The power plug on the back of a pipe crawler's upper housing can hit the wall when the machine reverses, and this guard stands beside it. From the lift's pivot on the housing's flat right side (rearward and up positive), the plug reaches from 47 to about 97 mm, sloping down from 6 above to 20 below, and lies 9 mm inside the outer face of a 2 mm rail on that side; two M4 screws that also hold this rail enter the housing at 15.5 rearward, 2 and 14.5 up, and the rail ends at 21. The pivot's own screw, with a 15 mm washer, stands 3.8 mm proud of the rail and needs covering. Allow for knocks of 100 N at the rear end, in sewage; 200 a year.

The guard only has to take the blow before the plug does, so a flat arm is enough. I mill it from 8 mm of 6061-T6. It follows the plug down and rearward and ends about 20 mm behind it, which leaves the plug open from behind for unplugging.

The arm is about 27 mm wide. A 100 N knock at the tip, some 80 mm from the root, bends it at 100 × 80 / 285 = 28 MPa.

It uses the two rail screws, with 4 mm counterbores that sink their heads flush. An inward knock levers on the rail's end, only 5.5 mm from the screws, and pulls about 0.9 kN on each. That is the weakest point, and M4 holds it. For outward pulls the plate runs 44 mm ahead of the screws, which gives it a long lever.

That forward part also covers the pivot's screw, in a recess 17 mm wide and 5 deep.

CAD program (build123d, mm):

```python
"""Plug guard. An arm beside the power plug, on the rear screws of the right rail.

X is forward and Z up, with the lift's pivot at X = -125, Z = 0. Y = 0 is the rail's outer face, and the guard stands out from it toward -Y."""

import math
from build123d import *

CLEAR = {2: 2.4, 2.5: 2.9, 3: 3.4, 4: 4.5, 5: 5.5, 8: 9}
PIVOT_X = -125
UPPER_RAIL_SCREWS = [(-140.5, 2), (-140.5, 14.5), (-6, 14.5), (165, 14.5)]
PLUG_GUARD = [(-96, 19), (-178, 19), (-180, 10), (-225, -21), (-232, -20), (-243, -28), (-224, -56), (-215, -50), (-212, -44), (-162, -10), (-96, -10)]
PLUG_GUARD_T, PLUG_GUARD_SEAT = 8, 4
UP, DOWN = (Align.CENTER, Align.CENTER, Align.MIN), (Align.CENTER, Align.CENTER, Align.MAX)
WAY = {"x": Vector(1, 0, 0), "y": Vector(0, 1, 0), "z": Vector(0, 0, 1)}


def outline(points, radius=0):
    with BuildSketch() as sketch:
        with BuildLine():
            Polyline(*points, close=True)
        make_face()
        if radius:
            fillet(sketch.vertices(), radius)
    return sketch.sketch


def across(axis, at):
    return {"x": Plane.YZ.offset(at), "y": Plane.XZ.offset(-at), "z": Plane.XY.offset(at)}[axis]


def spots(axis, points, at, way=1):
    """Places on a face, with z pointing that way along the axis."""
    face = across(axis, at)
    return [Plane(face.from_local_coords(tuple(p)), face.x_dir, WAY[axis] * way).location for p in points]


def pad(axis, sketch, start, end, mode=Mode.ADD):
    extrude(across(axis, min(start, end)) * sketch, amount=abs(end - start), dir=WAY[axis], mode=mode)


def drill(axis, points, d, face, end, point=False, sink=0):
    """Holes from face to end, with the drill's point, and a 90 degree countersink of that diameter."""
    way = math.copysign(1, face - end)
    with Locations(*spots(axis, points, end, way)):
        Cylinder(d / 2, abs(face - end), align=UP, mode=Mode.SUBTRACT)
        if point:
            Cone(0, d / 2, 0.3 * d, align=DOWN, mode=Mode.SUBTRACT)
    if sink:
        with Locations(*spots(axis, points, face, way)):
            Cone(d / 2, sink / 2, (sink - d) / 2, align=DOWN, mode=Mode.SUBTRACT)


with BuildPart() as guard:
    pad("y", outline(PLUG_GUARD, 3), -PLUG_GUARD_T, 0)
    drill("y", [(PIVOT_X, 0)], 17, 0, -5)  # covers the pivot's screw
    drill("y", UPPER_RAIL_SCREWS[:2], CLEAR[4], -PLUG_GUARD_T, 0)
    drill("y", UPPER_RAIL_SCREWS[:2], 8, -PLUG_GUARD_T, -PLUG_GUARD_SEAT)

result = guard.part
```
